Inside a robot's camera head, one part carries two cameras and a junction box. Its datum is the centre of its mounting, on its underside.

- Bracket below: four M4 threads, 14 mm fore and aft and 22 mm either side.
- Zoom camera: 100 mm long, window 52 mm across, centre 30 mm right and 66 mm up. Two M3 threads lie 32 mm below it, 24 mm apart.
- Wide camera: 60 mm long, window 44 mm, centre 36 mm left and 68 mm up; threads 28 mm below, 24 mm apart.
- Junction box: 70 × 64 × 50 mm with plugs, centre 92 mm behind; two M4 screws, 48 mm apart.
- A 5 mm lead enters from below, 40 mm behind and 30 mm left.
- The hood above is 142 mm wide inside, its roof 112 mm up with 2.3 mm bend radii. M3 screws enter each side at −115, −35 and 45 mm, 32 mm up.
- Thirty a year.

The cameras hang by their front faces, so the part needs a tall front wall; the rest is a floor to stand things on. One blank of 2.28 mm 5052, laser cut and folded, gives both, and thirty a year pay for no press tool.

The front and back walls rise 112 mm and support the hood's roof. Their outer edges stop 2.3 mm lower, to clear the hood's bends. The sides are only 42 mm high: enough for the hood's screws at 32 mm, and low enough to reach the plugs with the hood off. The tray is 142 mm wide, to match the hood, and 220 mm long, so the zoom camera and the junction box fit one behind the other. The front and back walls are only 141 mm wide, which leaves 0.5 mm at each edge: at 142 mm they would have no play in the hood, and with paint on both they would bind near its bends, where it can't spread. Lower down the hood's sides can spring over the tray's.

The windows sit in holes 0.4 mm larger than themselves, with over 17 mm of wall between. Thin sheet holds few threads, so the side holes and the junction box's holes take pressed-in nuts. The lead's hole takes a grommet.

CAD program (build123d, mm):

```python
"""Head tray. The origin is the head's tilt axis, 35 below the middle of the tray's mounting; X is forward, Y left and Z up."""

import math
from build123d import *

FWD, AFT, LEFT, RIGHT, UP, DOWN = (Vector(v) for v in ((1, 0, 0), (-1, 0, 0), (0, 1, 0), (0, -1, 0), (0, 0, 1), (0, 0, -1)))
BOTH = (1, -1)
SHEET = 2.28
CLEAR = {3: 3.4, 4: 4.5, 5: 5.5, 6: 6.6, 8: 9}
CLINCH = {3: (4.2, 6.3, 1.5), 4: (5.4, 7.9, 2), 5: (6.4, 8.7, 2), 6: (8.7, 11, 4)}  # self-clinching nuts: hole, body, height
GROMMET_HOLE = 10
JUNCTION_SCREWS = [(0, -24), (0, 24)]
HEAD_JUNCTION_X = -92
HEAD_FLOOR = 35
HEAD_SPAN = (-135, 85)
HEAD_Y = 71
HEAD_H = 112
HEAD_SKIRT = 42
HOOD_PLAY = 0.5  # at each edge of the front and back walls, for paint and folding
HEAD_WAY = (-40, 30)
HEAD_SCREWS = [(x, y) for x in (-14, 14) for y in (-22, 22)]
HOOD_SCREWS = [(x, HEAD_FLOOR + 32) for x in (-115, -35, 45)]
WINDOWS = {"Zoom camera": (-30, HEAD_FLOOR + 66, 52), "Wide camera": (36, HEAD_FLOOR + 68, 44)}


def outline(corners, plane=Plane.XY):
    """A sketch through corners (x, y), or (x, y, radius) where they are rounded."""
    face = Face(Wire.make_polygon([c[:2] for c in corners]))
    for x, y, radius in (c for c in corners if len(c) > 2 and c[2]):
        face = face.fillet_2d(radius, [min(face.vertices(), key=lambda v: math.hypot(v.X - x, v.Y - y))])
    return plane * (face if face.normal_at().Z > 0 else -face)


def oblong(x0, x1, y0, y1, radius=0, plane=Plane.XY):
    return outline([(x0, y0, radius), (x1, y0, radius), (x1, y1, radius), (x0, y1, radius)], plane)


def block(x, y, z, radius=0, mode=Mode.ADD):
    """A box between the limits x, y and z, with rounded upright edges."""
    extrude(oblong(*sorted(x), *sorted(y), radius, Plane.XY.offset(min(z))), abs(z[1] - z[0]), mode=mode)


def boss(diameter, length, way, *spots, mode=Mode.ADD):
    """Cylinders that stand on the spots and point along way."""
    add([Solid.make_cylinder(diameter / 2, length, Plane(spot, z_dir=way)) for spot in spots], mode=mode)


def drill(diameter, depth, way, *spots):
    """Holes whose mouths lie at the spots and face along way."""
    boss(diameter, depth, -way, *spots, mode=Mode.SUBTRACT)


def bent(corners, thickness, plane, radius=None):
    """The section of a bent sheet. Its outside runs anticlockwise through the corners."""
    radius, points = radius or thickness, [Vector(c) for c in corners]
    normals = [Vector(a.Y - b.Y, b.X - a.X).normalized() for a, b in zip(points, points[1:])]
    inside = [p + (m + n) * (thickness / (1 + m.dot(n))) for p, m, n in zip(points, normals[:1] + normals, normals + normals[-1:])]
    radii = [0, *[1] * (len(points) - 2), 0]
    return outline([(p.X, p.Y, k * (radius + thickness)) for p, k in zip(points, radii)] + [(p.X, p.Y, k * radius) for p, k in zip(inside, radii)][::-1], plane)


def channel(half, height, floor=0):
    """The corners of a U that opens upward; with a negative height, downward."""
    way = math.copysign(half, height)
    return [(-way, floor + height), (-way, floor), (way, floor), (way, floor + height)]


def at_z(z, points):
    return [(x, y, z) for x, y in points]


def at_y(y, points):
    return [(x, y, z) for x, z in points]


def at_x(x, points):
    return [(x, y, z) for y, z in points]


def shifted(points, du, dv):
    return [(u + du, v + dv) for u, v in points]


def head_camera_screws(name):
    y, z, d = WINDOWS[name]
    return [(y + s * 12, z - d / 2 - 6) for s in BOTH]


(back, front), bend = HEAD_SPAN, 2 * SHEET
with BuildPart() as tray:
    extrude(bent([(back, HEAD_FLOOR + HEAD_H), (back, HEAD_FLOOR), (front, HEAD_FLOOR), (front, HEAD_FLOOR + HEAD_H)], SHEET, Plane.XZ), HEAD_Y - bend, both=True)
    extrude(bent(channel(HEAD_Y, HEAD_SKIRT, HEAD_FLOOR), SHEET, Plane.YZ.offset(back + bend)), front - back - 2 * bend)
    for x in ((back, back + SHEET), (front - SHEET, front)):
        block(x, (HOOD_PLAY - HEAD_Y, HEAD_Y - HOOD_PLAY), (HEAD_FLOOR + bend + 1, HEAD_FLOOR + HEAD_H - SHEET))
    for name, (y, z, d) in WINDOWS.items():
        drill(d + 0.4, SHEET, FWD, (front, y, z))
        drill(CLEAR[3], SHEET, FWD, *at_x(front, head_camera_screws(name)))
    for s in BOTH:
        drill(CLINCH[3][0], SHEET, LEFT * s, *at_y(s * HEAD_Y, HOOD_SCREWS))
    drill(CLEAR[4], SHEET, DOWN, *at_z(HEAD_FLOOR, HEAD_SCREWS))
    drill(GROMMET_HOLE, SHEET, DOWN, (*HEAD_WAY, HEAD_FLOOR))
    drill(CLINCH[4][0], SHEET, DOWN, *at_z(HEAD_FLOOR, shifted(JUNCTION_SCREWS, HEAD_JUNCTION_X, 0)))

result = tray.part
```
